- Datum: centre of the lower face, x toward the output, z up. Output axis at x 5.2.
- The job: house the gears of a waterproof micro servo, carry its output and mount it.
- Middle case below: 22.5 x 12.5, R1.5, with a locating rim 10.36 wide, half round about the output axis.
- Silicone gasket between the two, under the outer 0.6 of the lower face, squeezed to 0.5; the middle case's lip inside it is the hard stop.
- Bearing 10 x 2.5, underside z 5.85, 88 N sideways, free to slide.
- Shaft 5.9 diameter leaves upward; O-ring of 0.7 cord at z 10.25 in a groove with a 5.05 floor. Horn above z 11.5.
- Stop pin, 1.0 diameter, z 8.95, tip 4.2 from the axis, pointing to +x at centre: stop it 80 to 100 degrees each way, at 0.275 N m.
- Gear pin, 1.0 diameter, x -0.8, top at z 8.1; its gear ends at z 5.6.
- Gears reach 5.07 from the output axis, y ±4.8 elsewhere, and x -7.4.
- Four 1.4 mm screws, x ±9.65, y ±4.65, tips at z 4.65.
- Mounting plate under z 1.4: window 22.8 x 12.8, 4 mm bushes at 28 centres, 33 long at most.
- 30,000 a year.

Bearing, seal, stops and gear pin must keep their places relative to each other. I mould the cover in PA6-GF30 with all of these on one core and part the tool under the mounting ears.

The bearing seat is 10.01 mm, a sliding fit. The bore above it is 6.1 mm: the shaft passes, and the O-ring is squeezed 25 per cent. Between them lies a half-round track for the stop pin. Its end faces sit 0.5 mm behind the output axis, so a 1 mm pin meets them at exactly 90 degrees.

The gear pin ends in a blind socket, and a small face round it limits the gear's float to 0.15 mm. The screws cut their own threads in 1.15 mm pilot holes, which saves inserts.

The ears are 2.4 mm thick and 29.7 mm long overall. Closed holes with 1 mm of wall outside them would exceed 33 mm, so the 4.1 mm slots are open at the ends. The roof is 1.1 mm thick and slopes at 9 degrees, with a shallow seat for a label.

CAD program (CadQuery, mm):

```python
"""Gear cover. The solid's origin is the centre of its lower face; the heights listed below count from the servo's underside, 14.2 lower (deck_z)."""

import math
import cadquery as cq

case_l, case_w, corner_r = 22.5, 12.5, 1.5
draft = 0.5
blend = 0.2
gasket_gap = 0.5
middle_top = 13.7
deck_z = middle_top + gasket_gap
tab_span, tab_z, tab_t, tab_r = 29.7, 15.6, 2.4, 1.8
slot_pitch, slot_d = 28.0, 4.1
ejector_d, ejector_x, ejector_y, ejector_depth = 2.0, 13.1, 4.2, 0.05
shoulder_z = 21.2
turret_x0, turret_x, turret_r = -11.1, 4.9, 1.9
roof_z, roof_slope, roof_chamfer, roof_blend = 23.6, 9, 1.3, 0.6  # roof_z: over the middle of the case
crest_z, crest_r = 24.4, 10
boss_d, lobe_d, lobe_blend, boss_z, boss_blend = 9.5, 3.0, 1.5, 25.0, 0.3
shaft_hole = 6.1
label_l, label_w, label_t, label_r, label_x, label_gap = 6.0, 8.0, 0.1, 0.6, -5.9, 0.15
roof_t, room_x0, room_r, room_chamfer = 1.1, -10.0, 5.2, 0.55
housing_d, housing_x, pin_boss_d = 11.8, 1.2, 2.6
screw_dx, screw_dy = 19.3, 9.3
recess_h = 0.85
screw_l = 18
screw_hole = 1.5
pilot_d = 1.15
pilot_spare = 0.8
post_d = 3.0
screw_spots = [(sx * screw_dx / 2, sy * screw_dy / 2) for sx in (-1, 1) for sy in (-1, 1)]
thrust_d = 1.7
lead_in = 0.15
module = 0.3
end_float = 0.15
bottom_pinion_teeth = 7
centre_wheel_teeth = 33
top_pinion_z1 = 19.8
output_wheel_z1 = 19.9
slip = 0.01
pin_d, pin_l, pin_z, pin_spare = 1.0, 10, 12.3, 0.2  # ISO 8734
output_x = 5.2
pin_x = output_x - module * (bottom_pinion_teeth + centre_wheel_teeth) / 2
upper_od = 10.0
upper_w = 2.5
upper_z = output_wheel_z1 + end_float
upper_float = 0.1
stop_d = 1.0
track_d, track_top, throat_d, throat_h = 8.6, 23.8, 6.45, 0.25  # the throat leads the O-ring into the bore


def level(z, x=0.0, y=0.0):
    """The level plane at height z of the servo."""
    return cq.Workplane("XY", origin=(x, y, z - deck_z))


def roof_plane(x=0.0, under=0.0):
    """The sloping roof, or a plane parallel to it inside the cover."""
    slope = math.radians(roof_slope)
    plane = cq.Plane(
        origin=(x, 0, roof_z + x * math.tan(slope) - deck_z),
        xDir=(math.cos(slope), 0, math.sin(slope)),
        normal=(-math.sin(slope), 0, math.cos(slope)),
    )
    return cq.Workplane(plane).workplane(offset=-under)


def above_roof(under=0.0):
    """All that lies above the roof, or above a plane parallel to it."""
    return roof_plane(under=under).box(3 * case_l, 3 * case_w, case_w, centered=(True, True, False))


def rounded(length, width, r):
    """A rectangle with rounded corners."""
    return cq.Sketch().rect(length, width).vertices().fillet(r)


def stadium(x0, centre_x, r, corner):
    """A plan that is square with rounded corners at x0 and half round about centre_x."""
    return (
        cq.Sketch()
        .segment((centre_x, r), (x0, r))
        .segment((x0, r), (x0, -r))
        .segment((x0, -r), (centre_x, -r))
        .arc((centre_x, -r), (centre_x + r, 0.0), (centre_x, r))
        .assemble()
        .vertices("<X")
        .fillet(corner)
    )


def corner_fill(r, x, y, height):
    """A round post about a screw, filled out to its corner of the case and widening upwards."""
    reach = 2 * case_w
    flare = height * math.tan(math.radians(draft))
    lower = rounded(reach / 2, reach / 2, r)
    upper = rounded(reach / 2 + 2 * flare, reach / 2 + 2 * flare, r + flare)
    return (
        level(deck_z, x + math.copysign(reach / 4 - r, x), y + math.copysign(reach / 4 - r, y))
        .placeSketch(lower, upper.moved(cq.Location(cq.Vector(0, 0, height))))
        .loft(ruled=True)
    )


def on_rim(edge):
    """Whether an edge of the turret runs round its roof."""
    mid = edge.positionAt(0.5)
    return (
        mid.z > tab_z - deck_z + slip
        and abs(edge.tangentAt(0.5).z) < 0.3
        and (abs(mid.y) > 1 or abs(mid.x) > case_l / 2 - 3)
    )


turret = (
    level(tab_z)
    .placeSketch(stadium(turret_x0, turret_x, case_w / 2, turret_r))
    .extrude(crest_z - tab_z, taper=draft)
    .cut(above_roof())
    .edges("|Y")
    .edges(">Z")
    .fillet(crest_r)
)
turret = turret.edges().filter(on_rim).chamfer(roof_chamfer)
turret = turret.edges().filter(on_rim).fillet(roof_blend)

room = (
    level(deck_z)
    .placeSketch(stadium(room_x0, output_x, room_r, 1.0))
    .extrude(boss_z - deck_z, taper=draft)
    .cut(above_roof(roof_t))
    .faces(">Z")
    .edges()
    .chamfer(room_chamfer)
)
for x, y in screw_spots[:2]:  # screw bosses
    room = room.cut(corner_fill(post_d / 2, x, y, boss_z - deck_z))
# bearing housing and pin boss
housing_h = boss_z - upper_z
housing_flare = housing_h * math.tan(math.radians(draft))
for x, d in ((output_x, housing_d), (pin_x, pin_boss_d)):
    room = room.cut(
        cq.Workplane(
            obj=cq.Solid.makeCone(d / 2, d / 2 + housing_flare, housing_h, cq.Vector(x, 0, upper_z - deck_z))
        )
    )
room = room.cut(
    cq.Workplane("XZ", origin=(0, 0, -deck_z))
    .polyline([(housing_x, upper_z), (case_l, upper_z), (case_l, boss_z), (housing_x - housing_flare, boss_z)])
    .close()
    .extrude(case_w, both=True)
)

case = rounded(case_l, case_w, corner_r)
cover = (
    level(tab_z)
    .placeSketch(case)
    .extrude(shoulder_z - tab_z, taper=draft)
    .faces(">Z")
    .edges()
    .fillet(blend)
    .intersect(cq.Workplane("YZ", origin=(turret_x - 1, 0, 0)).rect(3 * case_w, 3 * case_w).extrude(case_l))
    .union(turret)
)
# foot of the turret on the shoulder
cover = (
    cover.edges()
    .filter(
        lambda e: abs(e.Center().z - (shoulder_z - deck_z)) < slip
        and e.Center().x > turret_x
        and math.hypot(e.Center().x - turret_x, e.Center().y) < case_w / 2
    )
    .fillet(blend)
)
cover = cover.union(level(tab_z).placeSketch(case).extrude(deck_z - tab_z))  # skirt

tabs = (
    level(tab_z)
    .placeSketch(rounded(tab_span, case_w, tab_r))
    .extrude(tab_t, taper=draft)
    .faces(">Z")
    .workplane()
    .rarray(slot_pitch, 1, 2, 1)
    .hole(slot_d)
)
tabs = (
    tabs.edges()
    .filter(
        lambda e: abs(e.positionAt(0.5).x) > slot_pitch / 2
        and abs(e.positionAt(0.5).y) < slot_d / 2
        and abs(e.tangentAt(0.5).z) > 0.9
    )
    .fillet(1.5 * blend)
    .faces(">Z")
    .edges()
    .fillet(blend)
)
cover = cover.union(tabs).cut(
    level(tab_z).rarray(2 * ejector_x, 2 * ejector_y, 2, 2).circle(ejector_d / 2).extrude(ejector_depth)
)

# keyhole plan: the lobe runs into the round boss through two hollow arcs of lobe_blend
boss_r, lobe_r = boss_d / 2, lobe_d / 2
neck_dx = math.sqrt((boss_r + lobe_blend) ** 2 - (lobe_r + lobe_blend) ** 2)
neck_x = output_x - neck_dx
joint_x = output_x - neck_dx * boss_r / (boss_r + lobe_blend)
joint_y = (lobe_r + lobe_blend) * boss_r / (boss_r + lobe_blend)
boss = (
    level(boss_z)
    .moveTo(neck_x, lobe_r)
    .lineTo(pin_x, lobe_r)
    .threePointArc((pin_x - lobe_r, 0), (pin_x, -lobe_r))
    .lineTo(neck_x, -lobe_r)
    .tangentArcPoint((joint_x, -joint_y), relative=False)
    .threePointArc((output_x + boss_r, 0), (joint_x, joint_y))
    .tangentArcPoint((neck_x, lobe_r), relative=False)
    .close()
    .extrude(roof_z - roof_t - boss_z)
    .faces(">Z")
    .edges()
    .fillet(blend)
)
boss_solid = boss.solids().val()
cover = cover.union(boss)
# foot of the boss on the roof
cover = (
    cover.edges()
    .filter(
        lambda e: e.positionAt(0.5).z < boss_z - deck_z - blend - slip
        and abs(e.tangentAt(0.5).z) < 0.9
        and boss_solid.isInside(e.positionAt(0.5), slip)
    )
    .fillet(boss_blend)
)

# seat of the label
cover = cover.cut(
    roof_plane(label_x)
    .placeSketch(rounded(label_l + 2 * label_gap, label_w + 2 * label_gap, label_r + label_gap))
    .extrude(-label_t)
)

cover = cover.cut(room)

# bearing seat and the bore that the O-ring seals in
seat_r, seat_top = (upper_od + slip) / 2, upper_z + upper_w + upper_float
cover = cover.cut(
    cq.Workplane("XZ", origin=(output_x, 0, -deck_z))
    .polyline(
        [
            (0, upper_z),
            (seat_r + lead_in, upper_z),
            (seat_r, upper_z + 2 * lead_in),
            (seat_r, seat_top),
            (track_d / 2, seat_top),
            (track_d / 2, seat_top + lead_in),
            (throat_d / 2, seat_top + lead_in),
            (throat_d / 2, track_top),
            (shaft_hole / 2, track_top + throat_h),
            (shaft_hole / 2, boss_z),
            (0, boss_z),
        ]
    )
    .close()
    .revolve(360, (0, 0, 0), (0, 1, 0))
)

# track of the stop pin: its two ends are the stops
track_h = track_top - seat_top
cover = cover.cut(
    level(seat_top, output_x)
    .circle(track_d / 2)
    .extrude(track_h)
    .intersect(
        level(seat_top, output_x - stop_d / 2).box(case_l, case_l, track_h, centered=(False, True, False))
    )
)

# thrust face of the top gear
thrust_z = top_pinion_z1 + end_float
cover = cover.union(level(thrust_z, pin_x).circle(thrust_d / 2).extrude(upper_z - thrust_z))
cover = (
    cover.copyWorkplane(level(thrust_z, pin_x).transformed(rotate=(180, 0, 0)))
    .pushPoints([(0, 0)])
    .cskHole(pin_d, pin_d + 2 * lead_in, 82, pin_z + pin_l + pin_spare - thrust_z)
)
cover = (
    cover.copyWorkplane(level(deck_z).transformed(rotate=(180, 0, 0)))
    .pushPoints(screw_spots)
    .cskHole(pilot_d, screw_hole, 60, recess_h + screw_l + pilot_spare - deck_z)
)

result = cover
```
